We need a lid for the connector box at the back of a robot's base. It keeps rain and hose water off the sockets and gives access to the cables. The box drains below and the sockets are sealed, so the lid needn't be watertight.

Take the middle of the box's rear face as datum, x forward, y sideways. The flat cast rim is open between y = ±253 and from x = 0 to 196. Its outside is at y = ±279 and x = 222. Four M6 threads stand at x = 30 and 175, y = ±269. A 3 mm connector plate covers the rear face, and its sockets stand out to x = -29; the lid should roof them. It carries only its own weight. 400 a year.

A flat plate does this job, so the lid is laser-cut from 3 mm DC01 sheet and painted, with no folds and no tooling. It measures 265 x 572 mm.

At the rear it runs to x = -42, 13 mm past the sockets, so water drips clear of them. At the sides it overhangs the rim by 7 mm. At the front it ends 1 mm past the rim.

The sheet weighs 3.6 kg. Taken as a strip between the screw rows, it sags by about 0.5 mm, so it needs no stiffening edge. Four 6.6 mm holes clear the M6 screws and leave room for the casting's tolerance. The corners are rounded to 8 mm for the hands that lift it off.

The model, in build123d:

```python
"""Base lid. x = 0 is the robot's turning axis, 585 mm forward of the box's rear face; z = 0 is the lid's underside."""

from collections import namedtuple
from math import acos, atan2, cos, degrees, hypot, radians, sin, tan
from build123d import *

LEAD_IN = 0.8
TWIST_POINT = 118
GROOVE_DEPTH = 0.75
PITCH = {3: 0.5, 5: 0.8, 6: 1, 8: 1.25, 10: 1.5, 12: 1.75, 16: 2, 20: 2.5, 24: 3, 30: 2}
CLEAR = {3: 3.2, 5: 5.5, 6: 6.6, 8: 9, 10: 11, 12: 13.5, 16: 17.5, 20: 24, 24: 28}
PLUG_PITCH = 1.5
BOX_HALF = 284
BOX_SCREWS = [(x, side * 269) for side in (-1, 1) for x in (-555, -410)]
LID_REAR, LID_FRONT, LID_T = -627, -362, 3
SUB = Mode.SUBTRACT
UP = (Align.CENTER, Align.CENTER, Align.MIN)


def moved(plane, u, v, height=0):
    return Plane(plane.from_local_coords((u, v, height)), plane.x_dir, plane.z_dir)


def polar(radius, angle, about=(0, 0)):
    return about[0] + radius * cos(radians(angle)), about[1] + radius * sin(radians(angle))


def oblong(u0, u1, v0, v1, r):
    return [(u1 - r, v0 + r, r), (u1 - r, v1 - r, r), (u0 + r, v1 - r, r), (u0 + r, v0 + r, r)]


def disc(d, u=0, v=0):
    return [(u, v, d / 2)]


def belt(circles):
    """Each arc of an outline: its circle, and the angles at which the belt meets and leaves it."""
    leave = [degrees(atan2(b[1] - a[1], b[0] - a[0]) - acos((a[2] - b[2]) / hypot(b[0] - a[0], b[1] - a[1]))) for a, b in zip(circles, circles[1:] + circles[:1])]
    return [(c, leave[k - 1], leave[k - 1] + (leave[k] - leave[k - 1]) % (360 if c[2] > 0 else -360)) for k, c in enumerate(circles)]


def outline(circles, plane=Plane.XY):
    with BuildSketch(plane) as sketch:
        if len(circles) == 1:
            with Locations(circles[0][:2]):
                Circle(circles[0][2])
        else:
            arcs = [[polar(c[2], angle, c) for angle in (a, (a + b) / 2, b)] for c, a, b in belt(circles)]
            with BuildLine():
                for arc, following in zip(arcs, arcs[1:] + arcs[:1]):
                    ThreePointArc(*arc)
                    Line(arc[2], following[0])
            make_face()
    return sketch.sketch


def polygon(points, plane=Plane.XY):
    with BuildSketch(plane) as sketch:
        with BuildLine():
            Polyline(*[p[:2] for p in points], close=True)
        make_face()
        for u, v, radius in (p for p in points if len(p) == 3):
            fillet(sketch.vertices().sort_by_distance((u, v, 0))[0], radius)
    return sketch.sketch


def turn(profile, plane=Plane.XY, mode=Mode.ADD):
    """Revolves a profile about the plane's normal."""
    revolve(polygon(profile, Plane(plane.origin, plane.x_dir, -plane.y_dir)), Axis(plane.origin, plane.z_dir), mode=mode)


Facing = namedtuple("Facing", "name plane outline high")  # all that stands over the plane inside the outline
Seat = namedtuple("Seat", "name plane d depth down", defaults=[0])  # a fitted bore with its lead-in, or without one if it begins far down another
Groove = namedtuple("Groove", "name plane o_ring")
Slot = namedtuple("Slot", "name plane outline depth")  # with fitted flanks


def pilot_hole(cut):
    """Diameter and depth of the drilled hole that comes before a tap or a reamer."""
    if cut.kind == "ream":
        return cut.d - (0.2 if cut.d <= 13 else 0.5), cut.depth + 0.6
    pitch = PLUG_PITCH if cut.kind == "plug" else PITCH[cut.d]
    return round(cut.d - pitch + 0.01, 1), cut.depth + 2 * pitch


def hole_profile(cut):
    r, cone = cut.d / 2, tan(radians(90 - cut.point / 2))
    if cut.kind == "sink":
        return [(0, 0), (r, 0), (r, cut.depth + 1), (0, cut.depth + 1)]
    if cut.kind == "drill":
        return [(0, 0), (r, 0), (r, -cut.depth), (0, -cut.depth - r * cone)]
    d, depth = pilot_hole(cut)
    if cut.kind == "ream" and (cut.d <= 13 or cut.point == TWIST_POINT):  # reamed down to the drill's cone
        return [(0, 0), (r, 0), (r, (r - d / 2) * cone - depth), (0, -depth - d / 2 * cone)]
    return [(0, 0), (r, 0), (r, -cut.depth), (d / 2, -cut.depth), (d / 2, -depth), (0, -depth - (d <= 25) * d / 2 * cone)]


def machine(cuts):
    """Cuts the features into the part that is being built."""
    for cut in cuts:
        if isinstance(cut, Facing):
            extrude(outline(cut.outline, cut.plane), cut.high + 1, dir=cut.plane.z_dir, mode=SUB)
        elif isinstance(cut, Groove):
            groove(cut.o_ring, cut.plane)
        elif isinstance(cut, Slot):
            prism(cut.outline, cut.plane, -cut.depth, SUB)
        elif isinstance(cut, Seat) and cut.down:
            bores([(0, 0)], cut.d, -cut.depth, 0, cut.plane)
        elif isinstance(cut, Seat):
            r = cut.d / 2
            turn([(0, 0.2), (r + LEAD_IN + 0.2, 0.2), (r, -LEAD_IN), (r, -cut.depth), (0, -cut.depth)], cut.plane, SUB)
        else:
            tool = turned(hole_profile(cut))
            with Locations(*[moved(cut.plane, *spot) for spot in cut.spots]):
                add(tool, mode=SUB)


def turned(profile, plane=Plane.XY):
    with BuildPart() as part:
        turn(profile, plane)
    return part.part


def bores(spots, d, start, end, plane=Plane.XY):
    with Locations(*[moved(plane, u, v, min(start, end)) for u, v in spots]):
        Cylinder(d / 2, abs(end - start), align=UP, mode=SUB)


def prism(circles, plane, amount, mode=Mode.ADD):
    extrude(outline(circles, plane), amount, dir=plane.z_dir, mode=mode)


Plate = namedtuple("Plate", "outline thick windows cuts")  # windows: outlines that are cut through with it; cuts: what is machined after


def holes(d, spots):
    return [disc(d, *spot) for spot in spots]


LID_SHEET = Plate(oblong(LID_REAR, LID_FRONT, -BOX_HALF - 2, BOX_HALF + 2, 8), LID_T, holes(CLEAR[6], BOX_SCREWS), [])


def ring(bore, outside, start, end, plane=Plane.XY, mode=Mode.ADD):
    turn([(bore / 2, start), (outside / 2, start), (outside / 2, end), (bore / 2, end)], plane, mode)


def groove_sizes(bore, cord):
    """Inside, outside and floor of a groove in a face, which squeezes its O-ring by a quarter."""
    return bore - cord / 6, bore + 2.5 * cord, -GROOVE_DEPTH * cord


def groove(o_ring, plane):
    ring(*groove_sizes(*o_ring), 0, plane, SUB)


sheet = LID_SHEET

with BuildPart() as part:
    with BuildSketch():
        add(outline(sheet.outline))
        for window in sheet.windows:
            add(outline(window), mode=SUB)
    extrude(amount=sheet.thick)
    machine(sheet.cuts)

result = part.part
```
